- Outer half of the left shin of a small dancing robot. It is driven by the knee servo and houses half of the ankle servo.
- Datum: knee axis and the leg's mid-plane; distances in mm, outward from that plane.
- Knee horn: hexagon 17 across flats, from 18.8 to 26 out. Its front and rear flats are tapped M2.5 at 23 out.
- The thigh, its side 18.5 out, swings 0 to 100° under this part.
- Ankle servo: axis 66 below the knee; case 20 wide, from 36 to 76 below, face 16.5 out, output boss 15 across. Two M2 holes at 7 before and behind, 54 below.
- The ankle bracket's cheek swings ±45° past the servo, its inner face 19.5 out.
- The inner half meets this one at the mid-plane. Its two posts, 4.5 across for 2.2 thread-forming screws, stand 9.5 before and behind the knee axis and 31.5 below it, their tips 8 inward of that plane.
- Both servos stall at 2.9 N m; the robot weighs 23 N.
- Glossy outside, indoor use. 3,000 a year.

Knee torque comes in through a hexagon and leaves through the ankle servo's case, so this shell is structure as well as cover. PC-ABS, injection moulded with 2 mm walls, suits both.

The domed cheek stands 28 mm out, and its inner face at 19.5 clears the thigh by 1 mm. Inside it a drafted socket grips the horn over 6.5 mm. At stall the flats press with 2,900 / (6 × 4.9² × 6.5 / 3) = 9 MPa. One M2.5 screw from the rear edge draws the horn against the socket's wall. Its hole is the reason for the mould's one slide.

Below, the shell narrows to a box 18.5 mm out, which leaves 1 mm under the ankle's cheek. A low wall locates the servo's face, and two countersunk screws hold it. With two more in the other half they take 2,900 / 14 / 2 = 104 N each at stall.

Ribs tie the cheek to the screw wells and the box, where the shell steps inward. The two that run up the cheek end inside the socket's wall. If they were 2 mm shorter, they would stop 0.3 mm short of it and leave the mould a blade of steel too thin to last.

The part in CadQuery (millimetres):

```python
"""Left shin outer: x forward and y up from the knee axis, mid-plane at z = 0. It is built outward along +z, then mirrored, so the finished part lies toward -z."""

import math
import cadquery as cq

SHIN = 66
WALL, RIB, DRAFT, BOSS_DRAFT, PLAY = 2, 1.2, 1, 0.6, 0.15
SMALL_BOSS = dict(clear=2.4, post=4.5, well=4.7)  # for 2.2 thread-forming screws
SPIGOT, WELL_FLOOR = 1, 1.8  # a post enters its well by SPIGOT and so locates the halves
CASE_W, CASE_TAIL, CASE_H, CASE_BOSS = 10, 30, 16.5, 15
CASE = [(-CASE_W, -CASE_TAIL, 1.5), (CASE_W, -CASE_TAIL, 1.5), (CASE_W, CASE_W, 5), (-CASE_W, CASE_W, 5)]
HOLE_X = 7
HOLE_NEAR = 12
CRADLE_H, BOSS_ALONG, BOSS_ACROSS = 3, 34.5, 9.5
LINK_SIDE, CHEEK_IN, HORN_TOP, FORK_SIDE = 18.5, 19.5, 26, 28
HORN_AF = 17
HORN_PRESS = 0.08
CROSS_Z = 23
CROSS_CLEAR = 2.7
CROSS_HEAD = 5.3
CROSS_SEAT = 10.4
FORK_JOINT = 9
SHIN_OUTLINE = [(-19, -43, 5), (23, -43, 9), (38, -26, 14), (39, -14, 3), (23, -14, 7), (22, 22, 20), (-27, 22, 20)]
SHIN_FLAT = [(-14.5, -39, 2), (10, -39, 6), (22.5, -25, 6), (23, -18, 0.8), (18, -18, 4), (17, 17, 15), (-21.5, 17, 15)]
SHIN_GAP = [(-40, -28, 0), (8, -24, 6), (20, -18.5, 6), (55, -18.5, 0), (55, 30, 0), (-40, 30, 0)]
SHIN_BOX_HALF, SHIN_BOX_END, SHIN_WEB_Z = 16, 12.5, 11
SHIN_SCREWS = [(x, BOSS_ALONG - SHIN) for x in (-BOSS_ACROSS, BOSS_ACROSS)]
DOME_STEPS, ARC_STEPS = 48, 8  # spans between a dome's sections, and spans of each rounded corner in them


def tan(degrees):
    return math.tan(math.radians(degrees))


def rect(x0, x1, y0, y1, r=0):
    return [(x0, y0, r), (x1, y0, r), (x1, y1, r), (x0, y1, r)]


def hexagon(across, r=0):
    """Flats face +x and -x."""
    return [(across / math.sqrt(3) * math.cos(math.radians(a)), across / math.sqrt(3) * math.sin(math.radians(a)), r) for a in range(30, 360, 60)]


def corners(points, inset=0):
    """Start, apex, end and weight of the arc at each corner of an anticlockwise outline, moved inward by inset."""
    found = []
    for k, (x, y, r) in enumerate(points):
        here = cq.Vector(x, y, 0)
        before, after = points[k - 1], points[(k + 1) % len(points)]
        a = (here - cq.Vector(before[0], before[1], 0)).normalized()
        b = (cq.Vector(after[0], after[1], 0) - here).normalized()
        turn = math.atan2(a.cross(b).z, a.dot(b))
        apex = here + cq.Vector(-a.y - b.y, a.x + b.x, 0) * (inset / (1 + a.dot(b)))
        reach = max(r - math.copysign(1, turn) * inset, 0.3) * abs(math.tan(turn / 2)) if r else 0
        found.append((apex - a * reach, apex, apex + b * reach, math.cos(turn / 2)))
    return found


def outline(points, z=0, inset=0):
    edges, arcs, up = [], corners(points, inset), cq.Vector(0, 0, z)
    for (start, apex, end, weight), (onward, *_) in zip(arcs, arcs[1:] + arcs[:1]):
        if (end - start).Length > 1e-6:
            middle = ((start + end) * 0.5 + apex * weight) * (1 / (1 + weight))
            edges.append(cq.Edge.makeThreePointArc(start + up, middle + up, end + up))
        if (onward - end).Length > 1e-6:
            edges.append(cq.Edge.makeLine(end + up, onward + up))
    return cq.Wire.assembleEdges(edges)


def prism(points, z0, z1, inset=0):
    return cq.Workplane(obj=cq.Solid.extrudeLinear(outline(points, z0, inset), [], cq.Vector(0, 0, z1 - z0)))


def slab(points, z0, z1, edge=0, inset=0, draft=DRAFT):
    """An extrusion that narrows by its draft from z0 to z1, where its edge is rounded."""
    solid = cq.Workplane(obj=cq.Solid.makeLoft([outline(points, z0, inset), outline(points, z1, inset + abs(z1 - z0) * tan(draft))], True))
    return solid.edges(">Z").fillet(edge) if edge > 0 else solid


def conic(start, apex, end, weight):
    """The conic arc that touches the lines from apex at start and end."""
    steps = [i / ARC_STEPS for i in range(ARC_STEPS + 1)]
    points = []
    for u in steps:
        a, b, c = (1 - u) ** 2, 2 * u * (1 - u) * weight, u ** 2
        points.append((start * a + apex * b + end * c) * (1 / (a + b + c)))
    tangents = [(apex - start) * (2 * weight), (end - apex) * (2 * weight)]
    return cq.Edge.makeSpline(points, tangents=tangents, parameters=steps, scale=False)


def dome(base, flat, z0, z1, full=0.8, inset=0):
    """A conic loft that rises with draft from the outline base and runs out level into the outline flat."""
    rings = corners(base, inset), corners(base, inset + (z1 - z0) * tan(1.5 * DRAFT)), corners(flat)
    sections = []
    for step in range(DOME_STEPS + 1):
        v = step / DOME_STEPS
        a, b, c = (1 - v) ** 2, 2 * v * (1 - v) * full, v ** 2
        total = a + b + c
        up = cq.Vector(0, 0, (a * z0 + (b + c) * (z1 - inset)) / total)
        ring = [[(p * a + q * b + r * c) * (1 / total) + up for p, q, r in zip(low[:3], high[:3], top[:3])]
                for low, high, top in zip(*rings)]
        edges = []
        for k, (start, apex, end) in enumerate(ring):
            edges.append(cq.Edge.makeLine(ring[k - 1][2], start))
            edges.append(conic(start, apex, end, rings[0][k][3]))
        sections.append(cq.Wire.assembleEdges(edges))
    return cq.Workplane(obj=cq.Solid.makeLoft(sections))


def rod(d, z0, z1, at=(0, 0), draft=BOSS_DRAFT):
    """A round of diameter d at z0 that widens by its draft toward z1."""
    return cq.Workplane(obj=cq.Solid.makeCone(d / 2, d / 2 + (z1 - z0) * tan(draft), z1 - z0, cq.Vector(*at, z0), cq.Vector(0, 0, 1)))


def turned(profile):
    """A body of revolution about z through (radius, z)."""
    return cq.Workplane("XZ").polyline(profile).close().revolve(360, (0, 0, 0), (0, 1, 0))


def well_seat(joint, boss=SMALL_BOSS):
    """The mouth of a screw well, which takes the tip of a post, and the screw's clearance hole"""
    return turned([(0, joint - 1), (boss["post"] / 2 + 0.3, joint - 1), (boss["post"] / 2 + 0.3, joint), (boss["post"] / 2 + 0.05, joint + SPIGOT),
                   (boss["clear"] / 2, joint + SPIGOT), (boss["clear"] / 2, joint + 4), (0, joint + 4)])


def cradle(within):
    """The low wall that locates a servo's face"""
    wall = (
        prism(CASE, CASE_H - CRADLE_H, CASE_H + 1, -PLAY - RIB)
        .cut(prism(CASE, 0, FORK_SIDE, -PLAY))
        .cut(prism(rect(-20, 20, -40, -22), 0, FORK_SIDE))
    )
    return wall.rotate((0, 0, 0), (0, 0, 1), 180).translate((0, -SHIN, 0)).intersect(within)


def horn_socket(floor=HORN_TOP):
    """The hexagon inside a cheek that takes the horn over its whole height, and by its draft grows tight toward the floor"""
    return (
        slab(hexagon(HORN_AF + 2 * WALL, 1.5), floor + 0.5, CHEEK_IN)
        .cut(slab(hexagon(HORN_AF - 2, 1), CHEEK_IN, floor + 1))
        .cut(slab(hexagon(HORN_AF - HORN_PRESS), HORN_TOP, CHEEK_IN, draft=-BOSS_DRAFT))
        .cut(slab(hexagon(HORN_AF + 0.6), CHEEK_IN, CHEEK_IN + 0.5, draft=45))
    )


def cross_hole(seat, reach=30):
    """For a screw into a horn's flat, along z from the joint's axis: its clearance hole, and beyond seat the room for head and driver"""
    return turned([(0, HORN_AF / 2 - 0.5), (CROSS_CLEAR / 2, HORN_AF / 2 - 0.5), (CROSS_CLEAR / 2, seat), (CROSS_HEAD / 2, seat),
                   (CROSS_HEAD / 2 + (reach - seat) * tan(BOSS_DRAFT), reach), (0, reach)])


def cheek_rib(x0, x1, y0, y1, tip, within):
    return slab(rect(x0 - RIB / 2, x1 + RIB / 2, y0 - RIB / 2, y1 + RIB / 2), tip, FORK_SIDE, draft=-BOSS_DRAFT).intersect(within)


def countersink():
    """For an ISO 10642 M2 screw whose head is flush at the origin."""
    return turned([(0, -2.6), (1.1, -2.6), (1.1, -1.15), (2.25, 0), (2.25, 0.5), (0, 0.5)])


SHIN_CASE_SCREWS = [(x, HOLE_NEAR - SHIN) for x in (-HOLE_X, HOLE_X)]


def shin_form(inset=0):
    """The knee fork with its scoop, and under it the narrow box of the ankle servo."""
    box = slab(rect(-SHIN_BOX_HALF, SHIN_BOX_HALF, -SHIN - SHIN_BOX_END, -28, 7), 0, LINK_SIDE - inset, 2.5 - inset, inset)
    return dome(SHIN_OUTLINE, SHIN_FLAT, 0, FORK_SIDE, 1.6, inset).union(box)


def shin_gap():
    return slab(SHIN_GAP, 0, CHEEK_IN)


within = shin_form(1)
inside = cq.Workplane().add(cradle(within)).add(horn_socket())
holes = cq.Workplane()

# Screw wells, which reach FORK_JOINT into the other half
well_d = SMALL_BOSS["well"] + 2 * RIB
for at in SHIN_SCREWS:
    inside.add(rod(well_d, -FORK_JOINT, FORK_SIDE, at).intersect(within))
    inside.add(rod(well_d, -FORK_JOINT, 0, at))
    holes.add(rod(SMALL_BOSS["well"], -FORK_JOINT + SPIGOT + WELL_FLOOR, FORK_SIDE + 1, at))
    holes.add(well_seat(-FORK_JOINT).translate((*at, 0)))

# Ribs tie the cheek to the screw bosses and the servo's box
for x, y in SHIN_SCREWS:
    inside.add(cheek_rib(x, x, y - 14, y, CASE_H + 0.3, within))
    inside.add(cheek_rib(x, x, y - 1, -6, CHEEK_IN + 0.3, within))  # the outer half's end in the socket's wall
web_y = BOSS_ALONG - SHIN
inside.add(cheek_rib(-30, 40, web_y, web_y, SHIN_WEB_Z, within))

# The ankle servo's axis hole and case screws
holes.add(cq.Workplane("XY", origin=(0, -SHIN, CASE_H - 1)).circle(CASE_BOSS / 2 + PLAY).extrude(FORK_SIDE - CASE_H + 1))
for x, y in SHIN_CASE_SCREWS:
    holes.add(countersink().translate((x, y, LINK_SIDE)))

# The screw that locks the cheek on its horn comes from behind
holes.add(cross_hole(CROSS_SEAT).rotate((0, 0, 0), (0, 1, 0), -90).translate((0, 0, CROSS_Z)))

half = shin_form().cut(shin_form(WALL)).cut(shin_gap()).union(inside).cut(holes)

result = half.mirror("XY")
```
